- Closes a robot's outer arm over its motors and belts. Indoors, IP20, beside 230 V wiring. 400 a year.
- Datum: elbow axis (x = y = 0) and the frame's underside (z = 0). The tool shaft is at x −275.
- Frame rim: z 44 to 66, but only to 60 from x −221 toward the shaft; radius 52.9 at the elbow and 43.4 at the shaft, joined by tangents.
- Fixing: M3 posts ending at z 90 (x 0, y ±50) and z 75 (x −226, y ±42.4).
- Inside: a 60 mm square motor at x −185 up to z 185; a 40 mm one at x −70 to z 187; a Ø66 housing at x −275 to z 106.
- Connector panel: top face at z 241.3, x −114 to 36, y ±36. Its fittings, within x −105 and y ±27, stay reachable.
- Shaft: a Ø31 ring on it passes through. A bellows with a 44 mm cuff starts at z 196.
- It lifts off upward.

It has to enclose tall motors yet stay narrow, with clean openings every time, so I mould it in flame-retardant ABS with 2.5 mm walls. Its walls lean in by at least 0.6° going up, and the mould opens in one straight line without slides.

The skirt starts at z 41 and slips over the frame's rim with about half a millimetre of play, which locates the cover. A ledge above it rests on the four posts through flat pads, with sunk seats for the screw heads outside. From the ledge a narrower hood rises to z 244. Its front slopes at 40°, just over the lift motor's corner.

Round the tool shaft a turret ends at z 196 with a 5 mm high, Ø44 collar for the bellows; the Ø40 hole lets the ring pass. The roof opening is 60 mm wide and overlaps the connector panel by 6 mm all round, so no gap shows.

The model, in CadQuery:

```python
"""Cover."""

import math
import cadquery as cq

CLEAR = {3: 3.4, 4: 4.5, 5: 5.5, 8: 9.0}


def grid(xs, half):
    return [(x, y) for x in xs for y in (-half, half)]


def slope(degrees):
    return math.tan(math.radians(degrees))


OUTER_REACH = 275
QUILL_AT = (-OUTER_REACH, 0)
FRAME_TOP = 66
NOSE_TOP = 60
COVER_WALL, COVER_EDGE, COVER_FILLET = 2.5, 3.5, 2
COVER_DRAFT = 0.6
SKIRT_Z, SKIRT_R, SKIRT_NOSE_R, LEDGE_H, LEDGE_ANGLE = 41, 56, 46.5, 93, 3.8
HOOD_R, HOOD_NOSE_R, ROOF_Z, ROOF_FRONT, ROOF_ANGLE = 47.2, 38, 244, -158, 40  # radii at the skirt's lower edge
TURRET_Z, TURRET_R, TURRET_FOOT, TURRET_DRAFT, TURRET_LENGTH = 196, 30, 112, 4.5, 75
CUFF_D, CUFF_H, QUILL_HOLE = 44, 5, 40
OPENING_FRONT = -108
OPENING_HALF = 30
OPENING_CORNER = 6
COVER_FIXINGS = [(grid((-226,), 42.4), NOSE_TOP, 15), (grid((0,), 50), FRAME_TOP, 24)]  # places, and the foot and length of the spacer under them


def teardrop(rear_r, nose_r, length, z=0):
    """A circle at the origin and one at -length, joined by their tangents."""
    sine = (rear_r - nose_r) / length
    cosine = math.sqrt(1 - sine**2)
    rear, nose = (-rear_r * sine, rear_r * cosine), (-length - nose_r * sine, nose_r * cosine)
    return (
        cq.Workplane("XY", origin=(0, 0, z))
        .moveTo(rear[0], -rear[1])
        .threePointArc((rear_r, 0), rear)
        .lineTo(*nose)
        .threePointArc((-length - nose_r, 0), (nose[0], -nose[1]))
        .close()
    )


def disc(d, low, high, spots=((0, 0),)):
    return cq.Workplane("XY", origin=(0, 0, low)).pushPoints(spots).circle(d / 2).extrude(high - low)


def panel_plan(z=0):
    """Round about the elbow's axis and square in front."""
    half, corner = OPENING_HALF, OPENING_CORNER
    return (
        cq.Workplane("XY", origin=(0, 0, z))
        .moveTo(0, -half)
        .threePointArc((half, 0), (0, half))
        .lineTo(OPENING_FRONT + corner, half)
        .tangentArcPoint((-corner, -corner))
        .lineTo(OPENING_FRONT, corner - half)
        .tangentArcPoint((corner, -corner))
        .close()
    )


def tilted(x, z, degrees, sunk):
    """A plane through (x, z) that rises toward the elbow, moved sunk into the cover."""
    plane = cq.Plane(origin=(x, 0, z), xDir=(1, 0, slope(degrees)), normal=(-slope(degrees), 0, 1))
    return cq.Workplane(plane).workplane(offset=-sunk)


def upper_edges(part):
    return part.edges().filter(lambda edge: edge.BoundingBox().zmin > SKIRT_Z + 1)


def seam(part, first, second):
    """The edges of part where first and second meet."""

    def on_both(edge):
        middle = cq.Vertex.makeVertex(*edge.positionAt(0.5).toTuple())
        return all(middle.distance(body.val()) < 5e-3 for body in (first, second))

    return part.edges().filter(on_both)


def cover_form(sunk):
    """Skirt, hood and turret as one solid: the outside, or with sunk the room within."""
    turret_foot_r = TURRET_R + (TURRET_Z - TURRET_FOOT) * slope(TURRET_DRAFT) - sunk

    hood = teardrop(HOOD_R - sunk, HOOD_NOSE_R - sunk, OUTER_REACH, SKIRT_Z).extrude(
        ROOF_Z - sunk - SKIRT_Z, taper=COVER_DRAFT
    )
    hood = hood.cut(tilted(ROOF_FRONT, ROOF_Z, ROOF_ANGLE, sunk).rect(1000, 1000).extrude(400))
    hood = upper_edges(hood).fillet(COVER_EDGE - sunk)

    skirt = teardrop(SKIRT_R - sunk, SKIRT_NOSE_R - sunk, OUTER_REACH, SKIRT_Z).extrude(LEDGE_H, taper=COVER_DRAFT)
    skirt = skirt.cut(tilted(0, LEDGE_H, LEDGE_ANGLE, sunk).rect(1000, 1000).extrude(400))
    skirt = upper_edges(skirt).fillet(COVER_EDGE - 0.7 - sunk)

    turret = (
        teardrop(turret_foot_r, turret_foot_r, TURRET_LENGTH, TURRET_FOOT)
        .extrude(TURRET_Z - sunk - TURRET_FOOT, taper=TURRET_DRAFT)
        .translate((TURRET_LENGTH - OUTER_REACH, 0, 0))
        .faces(">Z")
        .edges()
        .fillet(COVER_EDGE - 0.5 - sunk)
    )

    body = hood.union(skirt)
    form = body.union(turret)
    if not sunk:
        form = seam(form, body, turret).fillet(COVER_FILLET)
    ledge = form.faces("%PLANE").filter(lambda face: face.innerWires() and abs(face.normalAt().z) > 0.99).val()
    return form.newObject(ledge.innerWires()[0].Edges()).fillet(COVER_FILLET)


def cover_outside():
    cuff = cq.Solid.makeCone(CUFF_D / 2, CUFF_D / 2 - CUFF_H * slope(1), CUFF_H, pnt=cq.Vector(*QUILL_AT, TURRET_Z))
    outside = cover_form(0).union(cq.Workplane(obj=cuff))
    for spots, foot, spacer in COVER_FIXINGS:
        seat = foot + spacer + COVER_WALL
        outside = outside.cut(disc(6, seat, seat + 2, spots))
    return outside


def cover_room():
    """All that the core forms: the room, the openings and the screw holes."""
    room = cover_form(COVER_WALL)
    for spots, foot, spacer in COVER_FIXINGS:
        room = room.cut(disc(7, foot + spacer, foot + spacer + 2, spots))
        room = room.union(disc(CLEAR[3], foot + spacer - 1, foot + spacer + COVER_WALL, spots))
    room = room.union(panel_plan(ROOF_Z - COVER_WALL).extrude(COVER_WALL, taper=3))
    quill_hole = cq.Solid.makeCone(
        QUILL_HOLE / 2 + (CUFF_H + COVER_WALL) * slope(1),
        QUILL_HOLE / 2,
        CUFF_H + COVER_WALL,
        pnt=cq.Vector(*QUILL_AT, TURRET_Z - COVER_WALL),
    )
    return room.union(cq.Workplane(obj=quill_hole))


result = cover_outside().cut(cover_room())
```
